Two of these uprights stand at the front of a serving robot's welded steel frame and carry the shoulders that hold its tray. Measured up from the top of a 64 x 24 mm foot plate, a 20 mm wide rail lies on the post at 706.5 mm, a 3 mm shelf ring surrounds it from 228.4 to 231.5 mm (its opening is cut to suit), and a caster bracket that brings 170 N lies against its outer side between 78 and 132 mm. An electronics panel is held to the rear face by M4 screws at 321.5 and 571.5 mm, and must come off for service. When a guest leans on a corner of the loaded tray, the post takes about 1 kN in compression. It is used indoors; 300 are made a year.

A long, lightly loaded strut that is welded at four heights wants a closed section with flat sides. I take square steel tube of 20 x 20 x 1.2 mm, which matches the rail and leaves room for a weld on the foot.

Its section is about 87 mm², so 1 kN gives about 12 MPa. The longest free length, from ring to rail, is 475 mm. Taken as pinned, its Euler load is over 40 kN, about twice the load at which the steel yields, so stiffness is no worry.

The tube is sawn square to 706.5 mm. A wall of 1.2 mm holds fewer than two turns of an M4 thread, so the rear face gets two 6 mm holes for blind rivet nuts, at the panel's screw heights. They go through that wall only. There is nothing else to machine.

The model, in FreeCAD:

```python
"""Front post."""

import FreeCAD as App
import Part
from FreeCAD import Vector

T7 = 4.76
RIVET_NUT = (6, 11, 4)
SHOULDER_Z = 778
BASE_Z = 22
POST_W = 20
POST_WALL = 1.2
BEAM_W = 40
PANEL_Z = 478
PANEL_SCREW_PITCH = 250
DECK = BASE_Z + T7  # top of the base plate
RAIL_Z = SHOULDER_Z - BEAM_W / 2 - POST_W
POST_L = RAIL_Z - DECK - T7
REARWARD = Vector(0, 1, 0)


def holes(shape, places, d, reach=8):
    """Holes through the walls that lie within reach of each place."""
    return shape.cut([Part.makeCylinder(d / 2, 2 * reach, p - REARWARD * reach, REARWARD) for p in places])


def rounded_bar(w, r, length):
    bar = Part.makeBox(w, w, length, Vector(-w / 2, -w / 2, 0))
    corners = [e for e in bar.Edges if e.BoundBox.ZLength > length / 2]
    return bar.makeFillet(r, corners)


def square_tube(w, wall, length):
    return rounded_bar(w, 2 * wall, length).cut(rounded_bar(w - 2 * wall, wall, length))


post = square_tube(POST_W, POST_WALL, POST_L)
post = holes(post, [Vector(0, POST_W / 2, PANEL_Z + s * PANEL_SCREW_PITCH / 2 - DECK - T7) for s in (-1, 1)], RIVET_NUT[0], 3)

result = post
Part.show(result)
```
